- Carries the drive from a clock's centre wheel to the next wheel up, turning ten times an hour.
- All axial positions are from the front plate's inner face. The back plate's is at 28 mm; both plates are 2.5 mm thick with 1.0 mm pivot holes. End play 0.2 mm.
- Driven by an 80-tooth wheel, module 0.3, 20 degree involute, shift -0.45, axis 13.2 mm away, teeth from 1.5 to 2.5 mm. Ratio 10 to 1.
- Carries and turns with a brass wheel: 2.00 mm bore, hub from 17.7 to 20.7 mm, put on from the rear.
- Torque up to 0.56 N mm, always in one direction.
- Must run for years on a drop of oil; friction here costs the clock its drive.
- 300 a year.

Friction and wear decide this piece, so pinion and arbor are one piece of C45 steel, turned in one chucking, hobbed, then hardened. Pivots and wheel seat are ground and the leaves polished.

The ratio needs 8 leaves. A shift of +0.45 matches the wheel and limits undercutting; the outside diameter is 3.15 mm. The leaves run from 1.0 to 5.6 mm, so the wheel stays on them through its end play. Their roots are 1.92 mm across and the arbor beside them is 1.6, so the hob runs out freely.

The pivots are 0.96 mm. Tooth load is only 0.56 / 1.2 = 0.47 N, so they can be that thin, which keeps the friction radius small. Shoulders at 0.1 and 27.9 mm give the end play.

The wheel presses onto a 2.02 mm seat against a 2.6 mm collar at 17.7 mm, after passing freely over the 1.6 mm rear part.

CAD program (FreeCAD, mm):

```python
"""Third arbor. z = 0 lies 12 mm behind the front plate's inner face, and z runs toward the back plate."""

import FreeCAD as App
import Part
from FreeCAD import Vector
from math import acos, cos, pi, radians, sin, tan

SNUG = 0.02
FREE = 0.04

FRONT_OUT, FRONT_IN, BACK_IN, BACK_OUT = -14.5, -12, 16, 18.5
END_PLAY = 0.2
FRONT, BACK = FRONT_IN + END_PLAY / 2, BACK_IN - END_PLAY / 2  # the arbors' shoulders
FRONT_TIP, BACK_TIP = FRONT_OUT + 0.2, BACK_OUT - 0.2  # the pivots come through into their oil sinks
CENTRE = (0.3, 80, 8, 0.45)
BACKLASH = 0.03


def pinion_of(pair):
    """The pinion's module, leaves, shift and outside diameter; few leaves are topped, to keep a land."""
    m, _, z, shift = pair
    return m, z, shift, round(m * (z + min(2 + 2 * shift, 2.5)), 2)


THIRD_X = 8.7
HUB_L = 3
FINE_HOLE = 1  # for the light pivots
FINE = FINE_HOLE - FREE
SLIM, SEAT, COLLAR = 1.6, 2 + SNUG, 2.6
LEAVES_LOW, LEAVES_HIGH = -11, -6.4


def shaft(start, *steps, edge=0.1):
    """A stepped shaft from z = start: each step is a diameter and the z where it ends."""
    ends = [start] + [z for _, z in steps]
    points = [(d / 2, z) for k, (d, _) in enumerate(steps) for z in ends[k:k + 2]]
    (r0, z0), (r1, z1) = points[0], points[-1]
    points[:1] = [(r0 - edge, z0), (r0, z0 + edge)]
    points[-1:] = [(r1, z1 - edge), (r1 - edge, z1)]
    outline = [(0, z0), *points, (0, z1), (0, z0)]
    profile = Part.Face(Part.makePolygon([Vector(r, 0, z) for r, z in outline]))
    return profile.revolve(Vector(0, 0, 0), Vector(0, 0, 1), 360)


def gear(m, z, shift, outside, low, high, pressure=20):
    """An involute gear from z = low to high, with a tooth on +x."""
    pitch, alpha = m * z / 2, radians(pressure)
    base, root, tip = pitch * cos(alpha), pitch - m * (1.25 - shift), outside / 2
    thick = m * (pi / 2 + 2 * shift * tan(alpha)) - BACKLASH

    def flank(r, side, k):
        roll = acos(min(base / r, 1))
        angle = side * (thick / (2 * pitch) + tan(alpha) - alpha - tan(roll) + roll)
        angle += radians(360 * k / z)
        return Vector(r * cos(angle), r * sin(angle), low)

    def line(a, b):
        return Part.LineSegment(a, b).toShape()

    def spline(*points):
        curve = Part.BSplineCurve()
        curve.interpolate(list(points))
        return curve.toShape()

    middle = (base + tip) / 2
    edges = []
    for k in range(z):
        edges += [
            line(flank(root, 1, k - 1), flank(root, -1, k)),
            line(flank(root, -1, k), flank(base, -1, k)),
            spline(flank(base, -1, k), flank(middle, -1, k), flank(tip, -1, k)),
            line(flank(tip, -1, k), flank(tip, 1, k)),
            spline(flank(tip, 1, k), flank(middle, 1, k), flank(base, 1, k)),
            line(flank(base, 1, k), flank(root, 1, k)),
        ]
    return Part.Face(Part.Wire(edges)).extrude(Vector(0, 0, high - low))


THIRD_ARBOR = (FRONT_TIP, (FINE, FRONT), (SLIM, THIRD_X - HUB_L - 0.6), (COLLAR, THIRD_X - HUB_L), (SEAT, THIRD_X),
               (SLIM, BACK), (FINE, BACK_TIP))

result = shaft(*THIRD_ARBOR).fuse(gear(*pinion_of(CENTRE), LEAVES_LOW, LEAVES_HIGH))
Part.show(result)
```
